Design the rear cover of a robot's head. The datum is the middle of the nodding axis; y is rearward, z up, in mm.

- It meets the face cover on the plane y = 10. There the head is 132 wide at z = -10, 140 at 14, 150 from 60 to 138, and 100 at the crown, z = 168. The style is flat-faceted armour.
- Two frame plates inside have their outer faces at x = ±44 and reach back to y = 60. Each has M4 threads at (y 30, z 68) and (y 45, z 92).
- The second thread also holds an antenna, whose flat round foot, 40 across, sits on the outside at x = ±75.
- The head nods ±20°. The chest's roof is at z = -68.
- Leads loop into the head from behind the neck, through y = 72, z = -22.
- It comes off for service with a hex key. Painted blue; two a year.

Two covers a year can't pay for a mould, and the inside needs long bosses, so I have it sintered from PA12 powder, then sanded and painted. The wall is 3 mm.

The facets run back to y = 95. From z = 60 to 138 the sides are upright and flat, which gives the antennas' feet a true seat. Four 14 mm bosses run inward to the frame plates, so the screws clamp against metal and don't squeeze the shell. Two have 9 mm wells that sink the screw heads, leaving 4 mm of nylon under each. The other two have a plain 4.5 mm hole, because the antenna's screw passes right through.

The underside is open. Its rim climbs from z = -12 at the seam to 14 at the back, and the leads enter below it. With the head nodded back 20°, the rear edge comes down to about z = -13, still well above the chest. At the seam the cover stops 0.2 mm short, which leaves room for paint.

CAD program (CadQuery, mm):

```python
"""Skull."""

import math
import cadquery as cq

SIDES = (1, -1)  # the robot's left, then its right
CLEAR = {2: 2.4, 3: 3.4, 4: 4.5, 5: 5.5, 6: 6.6, 8: 9, 10: 11}
WALL, SEAM = 3, 0.2
BOSS_D = 14
WELL_D = 9
HEAD_SEAM_Y = 10
HEAD = [(-44, 104, -66, 40, 14), (-34, 126, -80, 50, 14), (-10, 132, -86, 62, 12), (14, 140, -86, 74, 10), (60, 150, -87, 95, 14), (138, 150, -87, 95, 14), (156, 134, -79, 85, 16), (168, 100, -54, 60, 18)]
HEAD_UNDERSIDE = [(-57, -50), (-54, -41), (20, -8), (100, 24), (100, -50)]
HEAD_PLATE_X = 40
HEAD_PLATE_T = 4
HEAD_SCREWS = [(-22, 112), (-22, 62), (30, 68), (45, 92)]


def faceted(rows, wall=0):
    """Flat facets through eight-sided sections; with a wall, the room inside them."""
    if wall:
        def between(a, b, z):
            return tuple(u + (v - u) * (z - a[0]) / (b[0] - a[0]) for u, v in zip(a, b))

        def thick(k, i, share):
            slopes = [share * (b[i] - a[i]) / (b[0] - a[0]) for a, b in zip(rows[max(k - 1, 0):], rows[max(k - 1, 0) + 1:k + 2])]
            return wall * math.hypot(1, max(map(abs, slopes)))

        rows = [between(rows[0], rows[1], rows[0][0] + wall), *rows[1:-1], between(rows[-2], rows[-1], rows[-1][0] - wall)]
        rows = [(z, w - 2 * thick(k, 1, 0.5), front + thick(k, 2, 1), back - thick(k, 3, 1), max(c - wall / 2, 1)) for k, (z, w, front, back, c) in enumerate(rows)]
    rims = [[(s * (w / 2 - dx), y, z) for s, dx, y in ((1, c, front), (1, 0, front + c), (1, 0, back - c), (1, c, back), (-1, c, back), (-1, 0, back - c), (-1, 0, front + c), (-1, c, front))] for z, w, front, back, c in rows]
    return cq.Workplane(obj=cq.Solid.makeLoft([cq.Wire.makePolygon(rim, close=True) for rim in rims], True))


def rods(x, side, points, d, length):
    """Rods at (y, z) points, drawn outwards from x on one side of the head."""
    return cq.Workplane("YZ", origin=(side * x, 0, 0)).pushPoints(points).circle(d / 2).extrude(side * length)


def make_skull():
    screws = [(y, z) for y, z in HEAD_SCREWS if y > HEAD_SEAM_Y]
    seat = HEAD_PLATE_X + HEAD_PLATE_T

    room = faceted(HEAD, wall=WALL)
    for s in SIDES:
        room = room.cut(rods(seat, s, screws, BOSS_D, 50))

    underside = cq.Workplane("YZ").polyline(HEAD_UNDERSIDE).close().extrude(100, both=True)
    back = cq.Workplane("XY", origin=(0, HEAD_SEAM_Y + SEAM, 0)).box(1000, 490, 2000, centered=(True, False, True))
    head = faceted(HEAD).cut(room).cut(underside).intersect(back)

    for s in SIDES:
        head = head.cut(rods(seat, s, screws, CLEAR[4], 50))
        head = head.cut(rods(seat + 4, s, screws[:-1], WELL_D, 50))  # the last is the antenna's
    return head


result = make_skull()
```
